A machine braces itself against the ceiling through a sliding bracket. Two of these members reach back from its top beam and carry the slide. Datum: the beam's rear face, and x = 0 at mid-machine.

- Welded to the beam's rear face, with its top no higher than the beam's: the bracket slides 3 mm above that.
- A bearing block, 50 mm wide, stands on it, centred at x = 100, 110 mm back. Four M5 screws from below, 36 mm across by 34 mm along.
- Brace load: 920 N down on each. The bracket slides 50 mm each way, so the load acts 60 to 160 mm back.
- A separate upright rib, 6 mm thick and 32 mm deep at the beam, is welded beneath along x = 100.
- On the left only, an M8 pin at x = 55, 110 mm back, takes 1,500 N fore and aft, 19 mm above the plate's top.
- A switch's mount slides past in the middle, out to x = 26.
- Mortar splashes from below should be kept off the guide rod over x = 100.
- 300 a year.

The brace's worst moment at the beam is 920 × 160 = 147 N m. A bare 4 mm plate, 92 mm wide, would see 600 MPa. Welded to the rib it becomes the flange of a T, and the stress there drops to about 71 MPa. On the left the pin's force, 27 mm above the T's centroid, adds 1,500 × 27 = 41 N m, which makes it about 91 MPa. The pin also tilts the plate itself, with 1,500 × 21 = 32 N m about its mid-thickness. Shared fore and aft by the 40 mm between the plate's inner edge and the block, that gives roughly 148 MPa, against a yield of 235. So the plate needs only to seat the block, hold the pin and spread the load, and 4 mm of S235 does that.

It runs from x = 35 to 127. That seats the 50 mm wide block, leaves room for a washer round the M8 pin, and stays 9 mm off the switch's mount. It reaches 180 mm back, past the block, as a splash shield under the guide rod. With the bracket slid fully back, about 50 mm of rod lies bare between the plate's end and the bracket's rear beam. Splashes can reach it there, and that part slides into the block when the bracket comes forward, so the plate as drawn misses this need. The rear beam's front face then stands 232 mm back: the plate must run on to 235 mm in a tongue under the rod, from x = 80 to 127.

There is no fold, so the left one is the right one turned over. All holes, four of 5.5 mm and one of 9 mm, are cut in both; on the right the 9 mm hole stays empty. Laser cutting makes outline and holes in one pass, and the weldment is powder coated.

CAD program (CadQuery, mm):

```python
"""Top arm. Carries a linear block and, turned over for the left side, the M8 pin; it shields the guide rod from splashes.
y = 0 is the beam's centreline, 20 in front of its rear face; z = 0 is the middle of the plate's thickness."""

import cadquery as cq

PLATE = 4
CLEAR = {3: 3.4, 4: 4.5, 5: 5.5, 6: 6.6, 8: 9, 10: 11}
BEAM = 40
TOP_ARM_IN, TOP_ARM_OUT, TOP_ARM_LENGTH = 35, 127, 180
BRACKET_Y = -130
BLOCK_HOLES = [(x, y) for x in (-18, 18) for y in (-17, 17)]
GUIDE_X = 100
PLUMB_X = -55

root, tip = -BEAM / 2, -BEAM / 2 - TOP_ARM_LENGTH
result = (
    cq.Workplane("XY")
    .center((TOP_ARM_IN + TOP_ARM_OUT) / 2, (root + tip) / 2)
    .rect(TOP_ARM_OUT - TOP_ARM_IN, TOP_ARM_LENGTH)
    .extrude(PLATE / 2, both=True)
    .edges("|Z")
    .fillet(3)
)

holes = (
    cq.Workplane("XY")
    .pushPoints([(GUIDE_X + x, BRACKET_Y + y) for x, y in BLOCK_HOLES])
    .circle(CLEAR[5] / 2)
    .extrude(PLATE, both=True)
    .moveTo(-PLUMB_X, BRACKET_Y)
    .circle(CLEAR[8] / 2)
    .extrude(PLATE, both=True)
)
result = result.cut(holes)
```
